Coolant must not get under the small cover where a motor's signal lead leaves its plastic cap. We need the seal between the two, 12,000 a year.

Take the centre of the cap's window as datum, with x toward the shaft end and y across. The cap's face is flat there. Its window measures 4.4 mm in x and 9 mm in y, and passes six 0.8 mm wires in a row at 1 mm pitch.

The cover's rim runs from x = −5.5 to 9 and is 17 mm wide, with 2.1 mm corner radii and 1.4 mm walls. Two hard feet, 4.4 mm across, stand at (0, ±9.5) and hold the rim 1.2 mm above the cap. Between them the cover is 11.6 mm wide inside. Expect oil mist and up to 100 °C.

Both faces are flat and the gap is fixed, so a die-cut sheet is enough. I use NBR, which stands oil. At 1.5 mm thick it is squeezed to 1.2 mm, which is 20 %, and the hard feet stop the screws from crushing it.

The outline follows the cover's rim. Scallops of 2.3 mm radius go round the feet, which have a radius of 2.2 mm, so no rubber is trapped under them.

Inside, I keep the sheet whole but for a 4.4 by 8.2 mm opening. A ring only as wide as the 1.4 mm walls would be limp and hard to place. The full sheet lies flat and leaves at least 3.1 mm of rubber between opening and edge. The row of wires is 5.8 mm wide and passes freely.

The model, in build123d:

```python
"""Outlet gasket."""

from build123d import *

CAP_WINDOW_L = 9
CAP_WINDOW_W = 4.4
OUTLET_SCREW_Y = 9.5
OUTLET_BACK = -5.5
OUTLET_FRONT = 9
OUTLET_W = 17
OUTLET_R = 1.8
OUTLET_SCALLOP_D = 4.6
GASKET_T = 1.5


def encoder_outlet_plan():
    """The outline of the cover's rim, scalloped round its two hard feet."""
    with BuildSketch() as plan:
        with Locations(((OUTLET_BACK + OUTLET_FRONT) / 2, 0)):
            RectangleRounded(OUTLET_FRONT - OUTLET_BACK, OUTLET_W, OUTLET_R)
        with Locations((0, -OUTLET_SCREW_Y), (0, OUTLET_SCREW_Y)):
            Circle(OUTLET_SCALLOP_D / 2, mode=Mode.SUBTRACT)
    return plan.sketch


def outlet_gasket_plan():
    with BuildSketch() as plan:
        add(encoder_outlet_plan())
        RectangleRounded(CAP_WINDOW_W, CAP_WINDOW_L - 0.8, 0.8, mode=Mode.SUBTRACT)
    return plan.sketch


with BuildPart() as gasket:
    extrude(outlet_gasket_plan(), GASKET_T)

result = gasket.part
```
